- Keeps the dust bin of a sweeping robot shut. One finger opens it; it must not shake open.
- Sits outside on the upright rear wall, where an 8 mm pin stands out for it. Datum: that pin's axis.
- The bin's top edge is 25.5 mm below the pin, rounded at 10 mm. Its back is flush with the wall when home; a handle recess begins 59 mm below the pin, its rim rounded at 7 mm.
- Pushed in by hand, the bin may still stand 5 mm proud. The latch has to pull it home against foam seals that push with 40 N.
- Used daily by people in a hurry.
- 200 per year.

A spring catch would need the bin pushed fully home first. A turn button can pull it in, if it has a ramp. This one is 4 mm S235, laser cut, bent twice, tumbled so that no edge scratches the bin, and powder coated.

Its plate reaches 52 mm below the pivot and 22 mm above. The lower end is the heavier, so it hangs shut by itself. It overlaps the bin by 26.5 mm and stops above the handle recess.

One long edge is bent outward by 20° over 16 mm, which lifts it 5.5 mm. As the button swings down, that ramp rides up on a bin standing 5 mm proud and draws it in. The other edge is bent up square, to 18 mm from the wall, as a grip for the finger.

A hasty hand turns the button too far. A ramp that runs on to the top of the plate has a corner 34.4 mm from the pin's axis; well past a quarter turn, that corner hangs up to 9 mm below the bin's top edge and catches the bin on its way out. So the ramp ends 10 mm below the pivot and the flange 11 mm above it, and over the flange the plate is only 18 mm wide. Everything higher than 10 mm below the pivot lies within 24 mm of the pin's axis, and the bin's edge is 25.5 mm away.

From 95° to 270° nothing of the button hangs over the bin. At 90° the ramp's edge still hangs 0.9 mm below the bin's top, but the bin's rails slope down by 5° on the way out, and it has sunk 1.4 mm before its top gets there.

With 40 N at the very tip, the plate sees 40 × 52 = 2,080 N mm. Beside the 8.5 mm hole at least 17.5 x 4 mm of it remains, so the stress is about 45 MPa.

The part in build123d (millimetres):

```python
"""Bin latch. A turn button that hangs shut. Its ramp rides up on a bin that stands 5 proud, and draws it home; the flange takes the finger."""

import math
from build123d import *

def sin(a):
    return math.sin(math.radians(a))


def cos(a):
    return math.cos(math.radians(a))


LATCH_T = 4
LATCH_D = 8
LATCH_RAMP = (16, 20)
CUT, COMMON = Mode.SUBTRACT, Mode.INTERSECT
ON_BASE = (Align.CENTER, Align.CENTER, Align.MIN)


def along(places, dz, flip=False):
    return [p * Pos(0, 0, dz) * Rot(180 * flip, 0, 0) for p in places]


def rods(places, d, z0, z1, mode=Mode.ADD):
    with Locations(*along(places, z0)):
        Cylinder(d / 2, z1 - z0, align=ON_BASE, mode=mode)


def prism(place, shape, z0, z1, mode=Mode.ADD):
    """A flat shape, laid on the place and drawn out along its z axis."""
    laid = place * Pos(0, 0, z0)
    extrude(shape.moved(laid), z1 - z0, dir=Plane(laid).z_dir, mode=mode)


PLAN, SIDE, FRONT = Location(), Plane.YZ.location, Plane.XZ.location  # (x, y) along z; (y, z) along x; (x, z) along -y
ORIGIN = [PLAN]


def outline(corners):
    """A polygon of (u, v) or (u, v, corner radius)."""
    with BuildSketch() as sketch:
        Polygon(*[c[:2] for c in corners], align=None)
        for corner in corners:
            if len(corner) > 2:
                fillet(sketch.vertices().sort_by_distance((*corner[:2], 0))[0], corner[2])
    return sketch.sketch


def folded(path, t, r):
    """The section of a bent sheet: one face runs along the path, the metal lies to its right, r is the inside radius."""
    points = [Vector(*p) for p in path]
    ways = [(b - a).normalized() for a, b in zip(points, points[1:])]
    rights = [Vector(w.Y, -w.X) for w in ways]
    near, far = [path[0]], [tuple(points[0] + rights[0] * t)[:2]]
    for k in range(1, len(path) - 1):
        to_left = ways[k - 1].cross(ways[k]).Z > 0
        mitre = points[k] + (rights[k - 1] + rights[k]) * (t / (1 + rights[k - 1].dot(rights[k])))
        near.append((*path[k], r if to_left else r + t))
        far.append((mitre.X, mitre.Y, r + t if to_left else r))
    return outline(near + [path[-1], tuple(points[-1] + rights[-1] * t)[:2]] + far[::-1])


tip, tail, heel, flange, height = -52, 22, -10, 17, 18
ramp_end, flange_end = -10, 11  # all that is higher than the ramp lies within 24 of the pivot, and turns clear of the bin
nose = (heel - LATCH_RAMP[0] * cos(LATCH_RAMP[1]), LATCH_T + LATCH_RAMP[0] * sin(LATCH_RAMP[1]))
with BuildPart() as piece:
    prism(FRONT, folded([nose, (heel, LATCH_T), (flange, LATCH_T), (flange, height)], LATCH_T, 4), -tail, -tip)
    prism(SIDE, outline([(tip, 0), (tail, 0), (tail, LATCH_T + 1), (flange_end, LATCH_T + 1), (flange_end, height, 6), (tip, height, 6)]), -40, 30, COMMON)
    prism(PLAN, outline([(-40, tip), (30, tip), (30, flange_end), (9, flange_end), (9, tail), (-9, tail), (-9, ramp_end), (-40, ramp_end)]), 0, height, COMMON)
    rods(ORIGIN, LATCH_D + 0.5, 0, LATCH_T, CUT)

result = piece.part
```
